The front and rear body shells of a reception robot are 5 mm ABS, and each must be held at mid height to a panel of the frame inside it, with hex screws worked from outside; that makes ten of these parts a year. From the panel's outer face the shell's curved inner surface is about 80 mm away, the panel is 5 mm thick with two M5 threads side by side, 36 mm apart, and the shell has an 11 mm hole in line with each. Someone leaning on the shell may load the joint with 70 N across the screws, and the shells' place can vary by half a millimetre.

The part has to bridge 80 mm from a flat panel to a curved shell and let a hex key through. Printed PA12 follows the curve directly, and the part is hidden, so it stays unpainted.

A 90 × 44 mm pad is shaped to the shell's inside with 0.2 mm left for glue, which spreads the load over the thin ABS. From it two 17 mm tubes run back to the panel, joined by a 4 mm web. Their 11 mm bores continue the shell's holes, so screw and key go in from outside.

Each bore ends 7 mm before the panel, where the screw's head bears. An M5 × 12 screw then has 5 mm of thread in the panel. The screw holes are 6.4 mm, which gives 0.7 mm of play each way for the shell.

If this part alone took the 70 N, the tubes would see about 7 MPa.

The part in build123d (millimetres):

```python
"""Shell anchor. Bonded inside either shell, and screwed to the frame's cross panel.
It lies as in the front shell, with the origin in the robot's middle on the floor: the panel's outer face is at y = -95, and the screws are at z = 740."""

import math
from bisect import bisect
from functools import cache
from itertools import accumulate
from build123d import *

SHELL_WALL = 5
BOND = 0.2
DRAFT = 0.03
BELL_ROWS = [(30, 274, 329, 2.8), (180, 274, 327, 2.8), (280, 273, 311, 2.8), (350, 272, 289, 2.6), (420, 270, 266, 2.4), (455, 262, 254, 2.3),
             (495, 248, 240, 2.3), (570, 239, 219, 2.3), (660, 228, 196, 2.3), (735, 215, 181, 2.3), (850, 188, 160, 2.25), (950, 163, 143, 2.1),
             (1000, 147, 133, 2), (1023, 130, 122, 2), (1043, 103, 100, 2), (1054, 83, 83, 2), (1064, 66, 66, 2), (1090, 44, 44, 2)]
ANCHOR_Z, ANCHOR_X, SHELL_HOLE, SHELL_SEAT, SHELL_ACCESS = 740, 18, 6.4, 7, 11  # the shells' M5 screws: hole, wall under the head, counterbore
POST = 30
POST_Y = 75
PANEL_T = 5
FRONT = Plane.XZ  # x across, z up; an offset goes toward the front


def rounds(points, d, start, end, plane=Plane.XY, mode=Mode.ADD):
    """Round bosses on a plane, from start to end along its normal."""
    with BuildSketch(plane.offset(start)) as s:
        with Locations(*points):
            Circle(d / 2)
    extrude(s.sketch, end - start, dir=plane.z_dir, mode=mode)


def holes(points, d, start, end, plane=Plane.XY):
    rounds(points, d, start, end, plane, Mode.SUBTRACT)


def pads(points, size, start, end, r=0, plane=Plane.XY, mode=Mode.ADD):
    """Rectangular pads with corner radius r, from start to end along the plane's normal."""
    with BuildSketch(plane.offset(start)) as s:
        with Locations(*points):
            SlotOverall(max(size), min(size), rotation=90 * (size[1] > size[0])) if 2 * r == min(size) else RectangleRounded(*size, r) if r else Rectangle(*size)
    extrude(s.sketch, end - start, dir=plane.z_dir, mode=mode)


def row_at(rows, s):
    """The sizes at s, on curves through the rows that never overshoot them."""
    k = min(max(bisect([r[0] for r in rows], s) - 1, 0), len(rows) - 2)
    rate = lambda j: [(v - u) / (rows[j + 1][0] - rows[j][0]) for u, v in zip(rows[j], rows[j + 1])]
    slope = lambda j: rate(0) if j == 0 else rate(j - 1) if j == len(rows) - 1 else [2 * p * q / (p + q) if p * q > 0 else 0 for p, q in zip(rate(j - 1), rate(j))]
    h = rows[k + 1][0] - rows[k][0]
    t = (s - rows[k][0]) / h
    return [(1 + 2 * t) * (1 - t) ** 2 * a + t * (1 - t) ** 2 * h * p + t * t * (3 - 2 * t) * b + t * t * (t - 1) * h * q
            for a, b, p, q in zip(rows[k], rows[k + 1], slope(k), slope(k + 1))][1:]


def normal_of(point, level, turn):
    return (point(level, turn + 0.2) - point(level, turn - 0.2)).cross(point(level + 0.2, turn) - point(level - 0.2, turn)).normalized()


@cache
def even_levels(point, first, last, count, turns):
    """Levels at which the sections lie evenly far apart: a loft through uneven sections bulges."""
    fine = [first + (last - first) * k / 120 for k in range(121)]
    rings = [[point(level, t) for t in turns[::3]] for level in fine]
    run = [0, *accumulate(math.sqrt(sum((q - p).length ** 2 for p, q in zip(a, b))) for a, b in zip(rings, rings[1:]))]
    spots = [(min(bisect(run, s := run[-1] * k / (count - 1)), 120), s) for k in range(count)]
    return [fine[i - 1] + (fine[i] - fine[i - 1]) * (s - run[i - 1]) / (run[i] - run[i - 1]) for i, s in spots]


def sculpted(point, levels, turns, wall=0, closed=False, along=Vector(0, 0, 1), through=None):
    """A loft through sections of the surface point(level, turn), or of the surface that lies wall under it. Open sections close straight, or through a corner."""
    sections, levels = [], even_levels(point, *levels, tuple(turns))
    for level in levels:
        ring = [point(level, t) - normal_of(point, level, t) * wall for t in turns]
        mean = sum(p.dot(along) for p in ring) / len(ring)
        if level in (levels[0], levels[-1]):
            ring = [p + along * (mean - p.dot(along)) for p in ring]
        curve = Edge.make_spline(ring, periodic=closed, parameters=list(range(len(ring) + closed)))
        back = [] if closed else [ring[-1], *([Vector(*through, mean)] if through else []), ring[0]]
        sections.append(Wire([curve, *(Edge.make_line(a, b) for a, b in zip(back, back[1:]))]))
    return Solid.make_loft(sections)


def bell_point(z, turn):
    """The front half of the body; turn is 0 straight ahead, and past 90 the wall runs on with its draft."""
    a, b, n = row_at(BELL_ROWS, z)
    c, s = math.sin(math.radians(turn)), -math.cos(math.radians(turn))
    r = a / abs(c) if s > 0 else (abs(c / a) ** n + abs(s / b) ** n) ** (-1 / n)
    return Vector(r * c * (1 + DRAFT * r * s / a), r * s, z)


@cache
def bell(wall=0):
    return sculpted(bell_point, (36, 1080, 46), [7.5 * k for k in range(-14, 15)], wall)


PANEL_Y = POST_Y + POST / 2 + PANEL_T
ANCHORS = [(-ANCHOR_X, ANCHOR_Z), (ANCHOR_X, ANCHOR_Z)]

with BuildPart() as p:
    pads([(0, ANCHOR_Z)], (90, 44), 164, 200, 8, FRONT)
    rounds(ANCHORS, 17, PANEL_Y, 170, FRONT)
    pads([(0, ANCHOR_Z)], (2 * ANCHOR_X, 4), PANEL_Y, 170, 0, FRONT)
    add(bell(SHELL_WALL + BOND), mode=Mode.INTERSECT)
    holes(ANCHORS, SHELL_ACCESS, PANEL_Y + SHELL_SEAT, 200, FRONT)
    holes(ANCHORS, SHELL_HOLE, PANEL_Y, 200, FRONT)

result = p.part
```
